Balls are loaded into a chuck nut's bearing through a radial hole in its hardened steel shell. This plug closes that hole for good. Distances are from the nut's axis, along the hole.

- Hole: 5.4 mm across from the outside in to 27.5 mm, then a 45° cone down to 4.8 mm, which runs through to the bore.
- Race crossed by the hole: groove of 2.09 mm radius, centred on a circle of 22.67 mm radius; the hole's axis lies in its plane. 4 mm balls roll past.
- Shell bore: 22.65 mm radius at the nearest.
- Outside of the nut: 30 mm radius; from 0.3 mm behind the hole's axis it falls away towards the front, at 32° to the nut's axis. Nothing may stand more than 0.2 mm proud.
- No loaded ball may press on the plug, at any tolerance.
- It must stay in without adhesive, in coolant.
- 1,500 a year.

A plug flush with the race would stand proud on some nuts and take a loaded ball. I set its groove 0.15 mm behind the race, with a 2.24 mm radius, so it only guides the ball that crosses the hole.

That depth has to be sure, so a 45° shoulder under the 5.2 mm head lands on the hole's cone. The shoulder alone is not enough: at the general ±0.2 mm of ISO 2768-m on the cone's 27.5 mm, the groove could stand 0.05 mm proud of the race and take a loaded ball. Before any are made, the drawings must hold the cone's distance from the nut's axis, and the plug's length from shoulder to groove, to ±0.03 mm each, both taken where the cones are 5 mm across; the groove's floor then stays at least 0.08 mm behind the race. They must also hold the groove central on the stem to ±0.03 mm: the general symmetry of ISO 2768-H lets it sit 0.25 mm to one side, and its flank has only 0.15 mm of room. The 4.82 mm stem has 0.02 mm of interference and a 0.1 mm lead. The head has 0.1 mm of room all round. I estimate that the lightest fit holds about 0.7 kN, to be tested.

The plug is 6.5 mm long and ends 23.5 mm from the nut's axis, clear of the bore. A 32° bevel follows the nut's cone to about 0.1 mm. The same bevel lets the press punch turn the groove into line. As drawn, the head can stand too proud: its flat end is 0.11 mm above the round nut at the rim, and the general limits on the nut's outside (0.15 mm on the radius) and the head's length (0.05 mm), with the cone's 0.03 mm, make that 0.34 mm, against 0.2 mm allowed. The head must be made 0.15 mm shorter at its outer end, bevel included, which leaves 0.19 mm at worst.

It is turned from 100Cr6 rod, milled, hardened to stand rolling balls, and ground on stem and shoulder.

CAD program (OpenSCAD, mm):

```openscad
// Filling plug. z = 0 is its outer end, which is bevelled flush with the nut's cone; the press's punch sets it square by that bevel.

$fn = 96;

NUT_D = 60;
NUT_FACE_D = 54;
NUT_CONE = 32;
NUT_CONE_L = (NUT_D - NUT_FACE_D) / 2 / tan(NUT_CONE);
BALL_CIRCLE = 45.5;
// 0.17 of end play, and contact at 53 degrees under load
RACE_X = 4.5;
RACE_R = 2.09;
RACE_SHIFT = 0.08;
PLUG_HEAD_D = 5.2;
PLUG_D = 4.8;
PLUG_HEAD_L = 2.5;
PLUG_L = 6.5;
PLUG_FIT = 0.02;
PLUG_HEAD_PLAY = 0.2;
PLUG_LEAD = 0.1;
PLUG_RELIEF = 0.15;  // its groove lies this far behind the shell's race, whose edges at the hole are stoned

head = PLUG_HEAD_D / 2;
stem = (PLUG_D + PLUG_FIT) / 2;
shoulder = PLUG_HEAD_L + PLUG_HEAD_PLAY / 2;
groove_angle = 20;  // the arc of the race that spans the plug

module blank() {
    rotate_extrude()
        polygon([
            [0, 0],
            [0, -PLUG_L],
            [stem - PLUG_LEAD, -PLUG_L],
            [stem, -PLUG_L + PLUG_LEAD],
            [stem, stem - head - shoulder],
            [head, -shoulder],
            [head, 0]
        ]);
}

module above_cone() {
    translate([NUT_CONE_L - RACE_X, 0, 0])
        rotate([0, -NUT_CONE, 0])
            translate([-PLUG_HEAD_D, -PLUG_HEAD_D, 0])
                cube(2 * PLUG_HEAD_D);
}

module groove() {
    translate([0, 0, -NUT_D / 2])
        rotate([0, -90, 0])
            rotate([0, 0, -groove_angle / 2])
                rotate_extrude(angle = groove_angle, $fn = 720)
                    translate([BALL_CIRCLE / 2 - RACE_SHIFT, 0])
                        circle(r = RACE_R + PLUG_RELIEF, $fn = 96);
}

difference() {
    blank();
    above_cone();
    groove();
}
```
